Design the upright wall that carries the wheel bearings in the drive bracket of an indoor cart. Measured from the wheel's axis, it hangs from a steel plate whose underside is 46 mm above and whose end is flush with the wall's outboard face, and takes a bearing housing with a 70 mm spigot and a 104 mm flange, held by four M8 screws at 41 mm to either side and 15 mm up and down; the flange's seat lies 93 mm outboard of the gearhead's face, and the gearhead's shaft and the wheel's axle must be in line for a jaw coupling. The wheel pushes up with as much as 940 N, 82 mm outboard of the flange's seat, the floor is 100 mm below the axis, and a key must reach the gearhead's four screws, on a 72 mm square, through this wall; we need 120 a year.

Alignment decides how this is made. Welding pulls a plate out of true, so the cheek is laser-cut from thicker S235, welded under the top plate, and only then faced to 12 mm and bored to 70 in line with the gearhead's seat. The same cut faces the plate's end and any weld there, as the flange reaches 6 mm up over them. The screw threads follow.

It is 104 mm wide, as wide as the flange, and ends 52 mm below the axis, which leaves 48 mm to the floor. The lower corners are rounded by 12 mm.

The wheel's moment is 940 N x 82 mm = 77 N m. Tilting about the flange's upper edge, it puts about 440 N on each lower screw, which M8 threads in 12 mm of steel carry easily. Four 11 mm holes on the 72 mm square let the key through to the gearhead's screws, and stay 12 mm clear of the M8 threads. The flange covers their centres, so those screws are tightened before the housing goes in. A 0.5 mm chamfer leads the spigot in.

CAD program (CadQuery, mm):

```python
"""Bearing cheek."""

import cadquery as cq

TUBE = 40
LOW_Z = 190
FRAME_UNDER = LOW_Z - TUBE / 2
WHEEL_D = 200
AXLE_Z = WHEEL_D / 2
GEAR_HOLES = 72
BRACKET_T = 12
CHEEK_HALF = 52
BRACKET_TOP = FRAME_UNDER - BRACKET_T
BRACKET_Z = BRACKET_TOP - BRACKET_T
HOUSING_D = 70
HOUSING_SCREWS = [(y, z) for y in (-41, 41) for z in (-15, 15)]
CLEAR = {3: 3.4, 4: 4.5, 5: 5.5, 6: 6.6, 8: 9, 10: 11}
LEAD = 0.5


def cheek_blank(seat, t=BRACKET_T):
    """A cheek of the drive bracket, flat, about the wheel's axis; its flange's face is milled and its seat is bored after welding."""
    return (
        cq.Workplane("XY", origin=(0, -CHEEK_HALF, 0))
        .box(2 * CHEEK_HALF, BRACKET_Z - AXLE_Z + CHEEK_HALF, t, centered=(True, False, False))
        .faces(">Z").workplane(origin=(0, 0, 0))
        .hole(seat)
        .faces(">Z").edges("%CIRCLE").chamfer(LEAD)
        .edges("|Z and <Y").fillet(12)
    )


cheek = (
    cheek_blank(HOUSING_D)
    .faces(">Z").workplane(origin=(0, 0, 0))
    .pushPoints(HOUSING_SCREWS).hole(8)
    .rarray(GEAR_HOLES, GEAR_HOLES, 2, 2).hole(CLEAR[10])  # for the gearhead screws' key
)

result = cheek
```
